Sixty a year, two per machine: the plate that holds a brake cylinder and a hooked jaw together, so that they squeeze a disc between them.

Datum: the cylinder's axis, on its front face.
- The cylinder is 76 mm square, with four M6 screws on a 58 mm square coming through from behind.
- A round pad holder, 40 mm, slides along the axis.
- The jaw's foot is 44 mm wide and reaches from 53 to 75 mm to one side. Its two M8 screws sit at 61 mm, 12 mm each side of the centreline.
- Two M4 spring screws sit 27.5 mm from the axis, across that line. The springs must carry the whole calliper, so keep this part below 0.4 kg.
- The next guide begins 16 mm in front of the cylinder.

Clamping force is up to 2.1 kN. Damp room.

The clamping force acts on the axis and returns through the jaw, so the plate bends toward the jaw's screws. I use the full 16 mm of depth. Through the two screw holes, 2.1 kN on 61 mm meets a net width of 41 mm: about 73 MPa, well within 6061-T6.

The same plate in steel would weigh over 0.8 kg, twice what the springs allow. In aluminium it is about 0.3 kg, black anodised against the damp.

The outline covers the cylinder's square and then tapers to 48 mm at the jaw, where more width would carry little. The 40.1 mm bore guides the pad holder, so it is milled in the same clamping as the screw holes. The M6 and M4 holes are tapped right through, and the jaw's screws pass through 9 mm holes. Corners have a 4 mm radius, which suits the cutter.

The part in build123d (millimetres):

```python
"""Calliper yoke."""

from typing import NamedTuple
from build123d import *

PITCH = {4: 0.7, 5: 0.8, 6: 1, 8: 1.25, 10: 1.5, 12: 1.75, 16: 2, 20: 2.5}
CLEAR = {4: 4.5, 5: 5.5, 6: 6.6, 8: 9, 10: 11, 12: 13.5, 20: 22}
PAD_D = 40
BRAKE_W = 76
BRAKE_TG = 58
YOKE_T = 16
BRIDGE_OUT = 75
BRIDGE_W = 44
BRIDGE_SCREW_X = 61
BRIDGE_SCREW_Y = 12
RETURN_Y = 27.5
Z = Vector(0, 0, 1)
UP = (Align.CENTER, Align.CENTER, Align.MIN)


class Bore(NamedTuple):
    """A machined hole. kind: drill, ream, tap (through), blind (tapped so deep), dimple (drilled so deep), dowel (reamed so deep) or sink (for a countersunk screw of size d)."""
    at: tuple
    along: Vector
    d: float
    depth: float
    kind: str = "drill"
    pitch: float = 0

    @property
    def lead(self):
        return self.pitch or PITCH[self.d]

    @property
    def core(self):
        return round(self.d - self.lead + 0.001, 1) if self.d < 14 else round(2 * (self.d - self.lead)) / 2

    @property
    def drilled(self):
        return self.depth + 3 * self.lead


def machine(holes):
    for hole in holes:
        with Locations(Plane(hole.at, z_dir=hole.along)):
            if hole.kind == "sink":
                Cone(1.12 * hole.d, hole.d / 2, 0.62 * hole.d, align=UP, mode=Mode.SUBTRACT)
            Cylinder((CLEAR[hole.d] if hole.kind == "sink" else hole.d) / 2, hole.depth, align=UP, mode=Mode.SUBTRACT)
            if hole.kind == "blind":
                Cylinder(hole.core / 2, hole.drilled, align=UP, mode=Mode.SUBTRACT)
                with Locations((0, 0, hole.drilled)):
                    Cone(hole.core / 2, 0, 0.3 * hole.core, align=UP, mode=Mode.SUBTRACT)
            if hole.kind in ("dimple", "dowel"):
                with Locations((0, 0, hole.depth)):
                    Cone(hole.d / 2, 0, 0.3 * hole.d, align=UP, mode=Mode.SUBTRACT)


def square_of(span, x=0, y=0):
    return [(x + i * span / 2, y + j * span / 2) for i in (-1, 1) for j in (-1, 1)]


def through(points, d, thick, kind="tap"):
    """Holes from the top of a flat plate."""
    return [Bore((x, y, thick), -Z, d, thick, kind) for x, y in points]


def both_sides(points):
    """A whole outline from its half on the +y side."""
    return [(x, -y) for x, y in points] + points[::-1]


RETURNS = [(0, side * RETURN_Y) for side in (-1, 1)]
BLOCK_BORE, BLOCK_CORNER = PAD_D + 0.1, 4
BRIDGE_SCREWS = [(BRIDGE_SCREW_X, side * BRIDGE_SCREW_Y) for side in (-1, 1)]
YOKE_HOLES = through(square_of(BRAKE_TG), 6, YOKE_T), through(RETURNS, 4, YOKE_T), through(BRIDGE_SCREWS, CLEAR[8], YOKE_T, "drill")


def yoke_outline():
    with BuildSketch() as outline:
        Polygon(*both_sides([(-BRAKE_W / 2, BRAKE_W / 2), (BRAKE_W / 2 + 2, BRAKE_W / 2), (BRIDGE_OUT, BRIDGE_W / 2 + 2)]), align=None)
        fillet(outline.vertices(), BLOCK_CORNER)
    return outline.sketch


with BuildPart() as yoke:
    extrude(yoke_outline(), YOKE_T)
    Cylinder(BLOCK_BORE / 2, YOKE_T, align=UP, mode=Mode.SUBTRACT)
    for holes in YOKE_HOLES:
        machine(holes)

result = yoke.part
```
